The worm that tilts our welding positioner pushes hard on one upright, whose web is only 6.35 mm of mild steel. Design the piece that spreads this push, on the outside of the web.

Take the worm's mid-point, projected on the web, as datum, and measure along the worm's line. The front bearing block has two M12 threads 70 mm ahead. The rear block has four, 70 and 100 mm behind. Each pair sits 11 mm either side of the line. Their screws, with 18 mm heads, come from outside through your part and the web.

The thrust is 9.1 kN along the line, 39 mm inboard of the web's inner face. The web is flat from 102 mm ahead to 123 mm behind; beyond that its bends begin. The frame is welded and painted. We need 300 a year.

The thrust acts 39 mm off the web, so the blocks try to roll with 9.1 kN × 39 mm = 355 N m. The web alone can't take that locally. A flat plate welded over it can, and laser cutting makes it with all six holes in one step.

I choose 15.88 mm plate, 64 mm wide. At a pair of 13.5 mm holes 37 mm of width remains. If the whole moment crossed that one section, the stress would be 355,000 / 1,555 = 228 MPa. Mild steel yields at about 235, so I use S355. Over the same width the web has only 16 % of this plate's section modulus.

The plate runs from 93 mm ahead to 117 mm behind, 210 mm in all. That reaches past the outermost screws and still leaves 9 and 6 mm of flat web at the ends for the weld. The corners have an 8 mm radius.

CAD program (build123d, mm):

```python
"""Backing plate."""

from build123d import *

END_T = 15.88
CLEAR = {3: 3.4, 4: 4.5, 5: 5.5, 6: 6.6, 8: 9, 10: 11, 12: 13.5}
BLOCK_FROM = 55
BLOCK_T = 30
BLOCK_SCREWS = 11
BLOCK_ROWS = [-BLOCK_FROM - BLOCK_T / 2, BLOCK_FROM + BLOCK_T / 2, BLOCK_FROM + 1.5 * BLOCK_T]  # pairs of screws: one in the front block, two in the rear one
BACKING_ENDS, BACKING_WIDTH = (-93, 117), 64  # spreads the worm's thrust into the upright
BACKING_HOLES = [(across, side * BLOCK_SCREWS) for across in BLOCK_ROWS for side in (-1, 1)]


def backing_sketch():
    with BuildSketch() as sketch:
        front, rear = BACKING_ENDS
        with Locations(((front + rear) / 2, 0)):
            RectangleRounded(rear - front, BACKING_WIDTH, 8)
        with Locations(BACKING_HOLES):
            Circle(CLEAR[12] / 2, mode=Mode.SUBTRACT)
    return sketch.sketch


with BuildPart() as plate:
    extrude(backing_sketch(), END_T)

result = plate.part
```
